- Closes the right side of a small hood that keeps hose jets and knocks off a breather on a robot's front deck, and holds that side of the hood down.
- Datum: the breather's axis on the deck's top face.
- Hood: a bent strip of 1.9 mm steel, 70 mm wide, open at both sides. Its front and rear walls have their inner faces 37.1 mm ahead of and behind the datum. The roof's underside falls from 93.8 mm at the rear to 81.4 mm at the front, with inside bends of 1.9 mm radius. Both walls end 3 mm above the deck, so that air can pass.
- Deck: two M5 threads, 46 mm to the right, 28 mm ahead and 28 mm behind.
- No load beyond knocks.
- 60 a year.

One folded piece of 1.9 mm mild steel does both jobs: an upright wall closes the hood, and a foot turned outward takes the screws. It matches the hood's thickness, which suits a weld between them.

The wall is 74.2 mm long and follows the underside of the sloping roof and its two bends, so it drops inside the strip and its outer face lies flush with the strip's edge. The foot rests on the deck. That sets the hood's height and keeps the 3 mm air gap under the front and rear walls.

The foot is 18 mm wide, measured from the wall's inner face. Its two 5.5 mm holes lie 12.9 mm out, which leaves nearly 7 mm between an M5 cap head and the wall. Both screws can be reached from above without lifting anything else. The part is laser cut with its holes, folded once, welded in and coated with the hood.

The part in build123d (millimetres):

```python
"""Hood side right. x runs ahead, y to the left and z up.
The origin lies on the deck's top face at the wall's inner face, 33.1 mm to the right of the breather's axis."""

import math
from build123d import *

THIN = 1.9
CLEAR = {3: 3.4, 4: 4.5, 5: 5.5, 6: 6.6, 8: 9, 14: 15}  # clearance holes
HOOD_X, HOOD_HALF, HOOD_H, HOOD_FOOT = (497, 575), 35, (96, 83), 18
HOOD_PATH = [(HOOD_X[1], 3), (HOOD_X[1], HOOD_H[1]), (HOOD_X[0], HOOD_H[0]), (HOOD_X[0], 3)]  # its roof falls toward the nose
HOOD_SCREWS = [(x, s * (HOOD_HALF + 11)) for x in (508, 564) for s in (-1, 1)]
VENT_X = sum(HOOD_X) / 2  # breather of the battery bay


def polar(start, length, angle):
    return (start[0] + length * math.cos(math.radians(angle)), start[1] + length * math.sin(math.radians(angle)))


SIDE = Plane((0, 0, 0), (1, 0, 0), (0, -1, 0))  # sketches in x and z


def heading(a, b):
    """Direction of the line that touches circles a and b (x, y, radius) and keeps them on its left; a negative radius lies on its right."""
    return math.degrees(math.atan2(b[1] - a[1], b[0] - a[0]) + math.asin((a[2] - b[2]) / math.dist(a[:2], b[:2])))


def corner(point, before, after, radius):
    """The circle that rounds a corner between two headings."""
    turn = (after - before + 180) % 360 - 180
    radius = math.copysign(radius, turn)
    return (*polar(point, radius / math.cos(math.radians(turn / 2)), before + turn / 2 + 90), radius)


def taut(circles):
    """The face inside a line drawn counter-clockwise round circles."""
    edges, count = [], len(circles)
    for k, here in enumerate(circles):
        ahead = circles[(k + 1) % count]
        before, after = heading(circles[k - 1], here), heading(here, ahead)
        if here[2]:
            turn = (after - before) % 360 if here[2] > 0 else -((before - after) % 360)
            edges.append(Edge.make_three_point_arc(*(polar(here, here[2], before + f * turn - 90) for f in (0, 0.5, 1))))
        edges.append(Edge.make_line(polar(here, here[2], after - 90), polar(ahead, ahead[2], after - 90)))
    return Face(Wire(edges))


def outline(points, radius=0):
    """A counter-clockwise outline: (x, y) is a corner, rounded by radius; (x, y, r) is a boss about that centre."""
    sharp = [p if len(p) == 3 else (*p, 0) for p in points]
    return taut([p if len(p) == 3 else corner(p, heading(sharp[k - 1], sharp[k]), heading(sharp[k], sharp[(k + 1) % len(points)]), radius) for k, p in enumerate(points)])


def folds(path, t, inside=1):
    ways = [heading((*a, 0), (*b, 0)) for a, b in zip(path, path[1:])]
    return ways, [corner(p, a, b, (inside + 1) * t if (b - a) % 360 < 180 else inside * t) for p, a, b in zip(path[1:], ways, ways[1:])]


def folded(path, t, inside=1):
    """The section of a sheet that lies on the left of path, bent at its corners to so many thicknesses inside."""
    ways, bends = folds(path, t, inside)
    return taut([(*path[0], 0), *bends, (*path[-1], 0), (*polar(path[-1], t, ways[-1] + 90), 0), *[(x, y, t - r) for x, y, r in bends[::-1]], (*polar(path[0], t, ways[0] + 90), 0)])


def discs(points, d, plane=Plane.XY):
    return [plane * Pos(*p) * Face(Wire.make_circle(d / 2)) for p in points]


def make_hood_side():
    half = (HOOD_X[1] - HOOD_X[0]) / 2 - THIN
    under = [(x - VENT_X, z, THIN) for x, z, _ in folds(HOOD_PATH, THIN)[1]]
    with BuildPart() as side:
        extrude(Plane.YZ * folded([(0, HOOD_H[0]), (0, 0), (HOOD_FOOT, 0)], THIN), half, both=True)
        extrude(SIDE * outline([(-half, 0), (half, 0), *under]), HOOD_FOOT, both=True, mode=Mode.INTERSECT)
        extrude(discs([(x - VENT_X, y - HOOD_HALF + THIN) for x, y in HOOD_SCREWS if y > 0], CLEAR[5]), THIN, mode=Mode.SUBTRACT)
    return side.part


with BuildPart() as side:
    add(mirror(make_hood_side(), Plane.XZ, mode=Mode.PRIVATE))

result = side.part
```
